The cover closes a drone's front arm from below and carries its fold. Datum: rotor axis and joint plane; x outboard, y rearward. The arm is 13 mm wide, ends square at x -69.3 and widens to a pod of 12.3 mm radius round the rotor.

1. Hinge axis: through x -68, 6.4 mm below the joint, level, 60° from +x toward +y. The hull's knuckle fills -0.2 to 4.0 mm along it: 3.5 mm in radius up to 3.13 mm, then a spigot 4.1 mm across. A 2 x 10 mm screw is the pin.
2. A 4 x 1.5 mm O-ring sits on the knuckle against a face at 3.13 mm, and must be squeezed by 0.43.
3. A 5 x 2 mm rotor bush spans -1.5 to 0.5 mm in height.
4. The motor, 8.5 mm thick, lies at x -34 to -14, 6.3 mm up, and must not drop in a crash. The latch's bolt and spring, both 3 mm high, lie 5.3 mm up on the centre line, from the root to x -41.3, and must stay up too.
5. Screws, 1.4 mm: (12.9, 0), (-57, ±3.7).
6. A light shines down at x -14 through 7 x 3.6 mm.
7. A 2.2 mm lead sleeve leaves at (-62.3, -5.3).
8. If the craft tips, this part must touch the floor near x 7.3, 9.6 mm down. Folded, another arm lies 10.2 mm down.
9. A hand twists the fold with 0.15 N m. 200,000 a year.

One ABS moulding makes the tray, the hinge and the floor guard. The tray is 2.6 mm deep with 1.1 mm walls and floor.

Two ears straddle the knuckle. The inner one is 4.3 mm thick, because the hinge screw cuts its thread there. The outer one is 1.58 mm thick. The ring pushes the knuckle across its 0.08 mm of play to the inner ear, and its seat goes along from 3.13 to 3.05 mm. So the outer ear's inner face lies at 4.12 mm and leaves the ring 4.12 - 3.05 = 1.07 mm, a squeeze of 1.5 - 1.07 = 0.43. A face at 4.2 mm would leave it 1.15 mm and a squeeze of only 0.35. A chamfer leads the ring in as the knuckle slides between the ears, and a collar surrounds the screw's head.

A hollow bumper, 5.4 mm across and 7 mm long, ends 9.6 mm below the joint. That leaves 0.6 mm in height to the other arm when folded. It is cored from inside, so its wall stays near that of the floor.

Two saddles stand 0.1 mm below the motor and catch it in a crash. A middle rib ends 0.15 mm below the latch's bolt and spring and keeps them up. Side lips stiffen the tray, and a notch open to the edge lets the sleeve be laid in from the side.

The part in build123d (millimetres):

```python
"""Left front cover. What is marked as rear, or runs when front is False, serves the rear arms' cover and is not built here."""

import functools
import math
from build123d import *

DRAFT = 0.7
SLIP = 0.1
BUSH_PRESS = 0.03  # 12 MPa in the boss, which ABS bears for good; each bush is shut in between its shoulder and the rotor
SMALL_CLEAR = 1.6
SMALL_BOSS = 3.3
SMALL_BORE = 3.1
LARGE_PILOT = 1.6
POST_D = 8
BUMPER_X, BUMPER_D, BUMPER_H = 7.3, 5.4, 7  # under each front pod; it meets the floor before the craft can tip over or a blade can strike
ARM_HALF = 6.5
POD_R = 12.3
POD_BLEND = 8
ARM_WALL = 1.1
COVER_H = 2.6
FRONT_ROOT, REAR_PIVOT = -69.3, -54.5
TIP_SCREW_X = 12.9
EAR_T = 1.2
NIB_ANGLE = 32
FRONT_SCREW_X, REAR_SCREW_X, SCREW_Y = -57, -44.5, 3.7
LENS_X = -14
LENS_L = 7
LENS_W = 3.6
SADDLE_X, SADDLE_HALF, LIP_Y, LIP_Z, LIP_END = (-31, -20.5), 2.6, 4.2, 2.8, -15
HINGE_X = -68
HINGE_Z = -6.4
HINGE_SKEW = 60
EAR_R = 3.5
HINGE_BORE, EAR_LEAD, HEAD_COLLAR = 2.05, 0.4, (6, 4.1, 1.2)  # the ear's lead-in for the ring; outside, bore and height of the collar round the screw's head
INNER_EAR, KNUCKLE, OUTER_EAR = (-4.6, -0.28), (-0.2, 4), (4.12, 5.7)  # along the hinge's axis; the friction ring pushes the knuckle against the inner ear
EAR_TOP = (-4.8, 3.5)  # across it
SLEEVE = 2.2
LEAD_NOTCH = (-62.3, -5.3)
CHANNEL_Z = 5.3
SEAT_X = -41.3
SPRING_D = 3
REAR_FOLD = 110
COLLAR_R, STOP_R, STOP_ARC = 5.1, 8, 25  # the rear fold's stop block, in a notch round the cover's collar
MOTOR_D = 8.5
MOTOR_X = (-34, -14)
MOTOR_Z = 6.3
BUSH_D = 5
BUSH_H = 2
LOWER_BUSH_Z = ARM_WALL - COVER_H


def sin(degrees):
    return math.sin(math.radians(degrees))


def cos(degrees):
    return math.cos(math.radians(degrees))


def tan(degrees):
    return math.tan(math.radians(degrees))


HINGE = Plane((HINGE_X, 0, HINGE_Z), x_dir=(-sin(HINGE_SKEW), cos(HINGE_SKEW), 0), z_dir=(cos(HINGE_SKEW), sin(HINGE_SKEW), 0))  # of the left arm: x inboard, y up
HINGE_DROP = -HINGE_Z - COVER_H
STOP_ANGLE = 180 - (REAR_FOLD + STOP_ARC) / 2  # from the open arm


def post(d, z0, z1, at=(0, 0), draft=DRAFT):
    """A round boss or cored hole, d across at z0, that narrows toward z1."""
    plane, height = Plane((*at, z0), x_dir=(1, 0, 0), z_dir=(0, 0, z1 - z0)), abs(z1 - z0)
    return Solid.make_cone(d / 2, d / 2 - height * tan(draft), height, plane) if draft else Solid.make_cylinder(d / 2, height, plane)


def rib(x0, x1, y0, y1, z0, z1, draft=DRAFT):
    """A rib or pocket with these sizes at z0, that narrows toward z1."""
    def level(z, less):
        xa, xb, ya, yb = min(x0, x1) + less, max(x0, x1) - less, min(y0, y1) + less, max(y0, y1) - less
        return Wire.make_polygon([(xa, ya, z), (xb, ya, z), (xb, yb, z), (xa, yb, z)])
    return Solid.make_loft([level(z0, 0), level(z1, abs(z1 - z0) * tan(draft))], ruled=True)


def rod(d, x0, x1, z):
    """A cylinder along x."""
    return Solid.make_cylinder(d / 2, x1 - x0, Plane((x0, 0, z), x_dir=(0, 0, -1), z_dir=(1, 0, 0)))


def lead_in(d, z, way, at=(0, 0), size=0.25):
    """The chamfer at the mouth of a bore that runs from z along way."""
    return post(d + 2 * size, z, z + way * (size + 0.1), at, 45)


def sector(r0, r1, a0, a1, z0, z1):
    """A part of a ring about z, from the angle a0 anticlockwise to a1."""
    return Solid.revolve(Face(Wire.make_polygon([(r, 0, z) for r, z in ((r0, z0), (r1, z0), (r1, z1), (r0, z1))])), a1 - a0, Axis.Z).rotate(Axis.Z, a0)


def both_sides(*shapes):
    return [*shapes, *(shape.mirror(Plane.XZ) for shape in shapes)]


def hinge_slab(s0, s1, draft=0.6):
    """What lies between two faces across the left front hinge's axis; it narrows downward."""
    corners = [(-20, v, s + way * v * tan(draft)) for s, way, v in ((s0, -1, -8), (s1, 1, -8), (s1, 1, 20), (s0, -1, 20))]
    return HINGE.location * Solid.extrude(Face(Wire.make_polygon(corners)), (40, 0, 0))


def arm_plan(front, z, side_inset=0.0, pod_inset=0.0):
    """Pod, blends and shank; the root is square on a front arm and round on a rear one."""
    half, pod = ARM_HALF - side_inset, POD_R - pod_inset
    blend = POD_BLEND + side_inset
    centre = Vector(-math.sqrt((pod + blend) ** 2 - (half + blend) ** 2), half + blend)
    meet, root = centre * (pod / (pod + blend)), FRONT_ROOT + side_inset if front else REAR_PIVOT
    with BuildSketch(Plane.XY.offset(z)) as plan:
        with BuildLine():
            Line((root, half), (centre.X, half))
            RadiusArc((centre.X, half), meet, -blend)
            mirror(about=Plane.XZ)
            ThreePointArc(meet, (pod, 0), (meet.X, -meet.Y))
            if front:
                Line((root, half), (root, -half))
            else:
                ThreePointArc((root, half), (root - half, 0), (root, -half))
        make_face()
    return plan.sketch.face()


def cover_screws(front):
    return [(FRONT_SCREW_X if front else REAR_SCREW_X, side * SCREW_Y) for side in (-1, 1)]


def hinge_ears():
    """The left cover's two ears. The outer one has a lead-in for the friction ring, and a collar round the screw's head."""
    with BuildPart() as ears:
        with BuildSketch(HINGE):
            with BuildLine():
                Polyline((-EAR_R * cos(20), -EAR_R * sin(20)), (EAR_TOP[0], HINGE_DROP), (EAR_TOP[1], HINGE_DROP), (EAR_R, 0))
                ThreePointArc((EAR_R, 0), (0, -EAR_R), (-EAR_R * cos(20), -EAR_R * sin(20)))
            make_face()
        extrude(amount=8, both=True)
        add(hinge_slab(*INNER_EAR) + hinge_slab(*OUTER_EAR), mode=Mode.INTERSECT)
        ramp = [(EAR_R - 1.5 * EAR_LEAD, -0.1), (EAR_R + 0.1, -0.1), (EAR_R + 0.1, EAR_LEAD + 0.1)]
        rim = Face(Wire.make_polygon([(u, 0, OUTER_EAR[0] + s) for u, s in ramp]))
        add([HINGE.location * cut for cut in (Solid.extrude(rim, (0, HINGE_DROP, 0)), Solid.revolve(rim, 90, Axis((0, 0, 0), (0, 0, -1))))], mode=Mode.SUBTRACT)
        add(HINGE.location * post(HEAD_COLLAR[0], OUTER_EAR[1] - 0.2, OUTER_EAR[1] + HEAD_COLLAR[2], draft=1))
    return ears.part


def ear_holes():
    return [HINGE.location * hole for hole in (post(LARGE_PILOT, INNER_EAR[0] - 0.1, KNUCKLE[1], draft=0), post(HINGE_BORE, KNUCKLE[1], OUTER_EAR[1], draft=0), post(HEAD_COLLAR[1], OUTER_EAR[1], OUTER_EAR[1] + HEAD_COLLAR[2], draft=0))]


def bumper_core(more=0.0):
    return post(BUMPER_D - 2 * ARM_WALL + 2 * more, ARM_WALL - COVER_H, ARM_WALL - COVER_H - BUMPER_H - more, (BUMPER_X, 0), 3)


def cover(front):
    """The tray under an arm: lower bush, the light's window, two stiffening lips, and two saddles that keep the motor in its clips in a crash."""
    floor = ARM_WALL - COVER_H
    with BuildPart() as part:
        extrude(arm_plan(front, 0), COVER_H, dir=(0, 0, -1))
        chamfer(part.faces().sort_by(Axis.Z)[0].edges().filter_by(lambda e: e.center().X > FRONT_ROOT + 1), 0.4)
        if front:
            add(rib(FRONT_ROOT, HINGE_X + 9, -ARM_HALF, ARM_HALF, 0, -COVER_H, 0))
        with BuildSketch():
            with Locations((TIP_SCREW_X - 0.75, 0)):
                SlotCenterToCenter(1.5, SMALL_BOSS + 0.1)
        extrude(amount=-EAR_T)
        with BuildSketch():
            with PolarLocations(POD_R - 0.1, 2, -NIB_ANGLE, 4 * NIB_ANGLE):
                Circle(0.65)
        extrude(amount=0.6 - COVER_H)
        extrude(arm_plan(front, 0, ARM_WALL, ARM_WALL), -floor, dir=(0, 0, -1), mode=Mode.SUBTRACT)
        # three pegs locate it in the pod
        with BuildSketch(Plane.XY.offset(floor)):
            with Locations(*[Rot(0, 0, a) * Pos(POD_R - ARM_WALL - 0.55, 0) for a in (0, -105, 105)]):
                Rectangle(0.9, 2.4)
        extrude(amount=1.3 - floor)
        with BuildSketch(Plane.XY.offset(floor)):
            with Locations(*[Rot(0, 0, a) * Pos(POD_R - ARM_WALL, 0) for a in (0, -105, 105)]):
                Rectangle(0.8, 2.4)
        extrude(amount=-floor)
        add(post(BUSH_D + 2.6, floor, LOWER_BUSH_Z + BUSH_H, draft=0))
        add([post(BUSH_D - BUSH_PRESS, LOWER_BUSH_Z, LOWER_BUSH_Z + BUSH_H, draft=0), lead_in(BUSH_D - BUSH_PRESS, LOWER_BUSH_Z + BUSH_H, -1, size=0.2)], mode=Mode.SUBTRACT)
        add([rib(x - 0.6, x + 0.6, -SADDLE_HALF, SADDLE_HALF, floor, LIP_Z) for x in SADDLE_X])
        add(rod(MOTOR_D + 2 * SLIP, *MOTOR_X, MOTOR_Z), mode=Mode.SUBTRACT)
        screw_x, inner = cover_screws(front)[0][0], ARM_HALF - ARM_WALL
        add(both_sides(rib(screw_x + 2, LIP_END, LIP_Y, inner - SLIP, 0, LIP_Z), rib(screw_x + 1, LIP_END, LIP_Y, inner + 0.3, floor, 0, 0)))
        add(rib(FRONT_ROOT + 0.3 if front else REAR_PIVOT + POST_D / 2 + 0.6, SEAT_X - 0.2, -0.65, 0.65, floor, CHANNEL_Z - SPRING_D / 2 - 0.15))
        add([post(SMALL_BORE + 1.8, floor, 0, at, 0) for at in cover_screws(front)])
        for at in (*cover_screws(front), (TIP_SCREW_X, 0)):
            add([post(SMALL_BORE, -COVER_H, -EAR_T, at, 0), post(SMALL_CLEAR, -EAR_T, 0, at, 0)], mode=Mode.SUBTRACT)
        with BuildSketch(Plane.XY.offset(floor)):
            with Locations((LENS_X, 0)):
                SlotOverall(LENS_L, LENS_W)
        extrude(amount=-ARM_WALL, mode=Mode.SUBTRACT)
        if front:
            add(hinge_ears())
            add(ear_holes(), mode=Mode.SUBTRACT)
            with BuildSketch():  # the leads are laid in from the side
                with Locations((LEAD_NOTCH[0], LEAD_NOTCH[1] - 1)):
                    SlotCenterToCenter(2, SLEEVE + 0.2, rotation=90)
            extrude(amount=-COVER_H, mode=Mode.SUBTRACT)
            with BuildPart(mode=Mode.PRIVATE) as bumper:
                add(post(BUMPER_D, -COVER_H, -COVER_H - BUMPER_H, (BUMPER_X, 0), 3))
                fillet(bumper.edges().sort_by(Axis.Z)[0], 1)
            add(bumper.part)
            add(bumper_core(), mode=Mode.SUBTRACT)
        else:  # the collar round the post, and the notch whose ends are the fold's stops
            root = Pos(REAR_PIVOT, 0)
            add(root * sector(1, inner + 0.3, 90, 270, floor, 0))
            add([root * cut for cut in (post(POST_D + 0.2, -COVER_H, 0, draft=0), lead_in(POST_D + 0.2, -COVER_H, 1), sector(COLLAR_R, STOP_R, STOP_ANGLE, 360 - STOP_ANGLE, -COVER_H, 0))], mode=Mode.SUBTRACT)
    return part.part


@functools.cache
def make_left_front_cover():
    return cover(True)


result = make_left_front_cover()
```
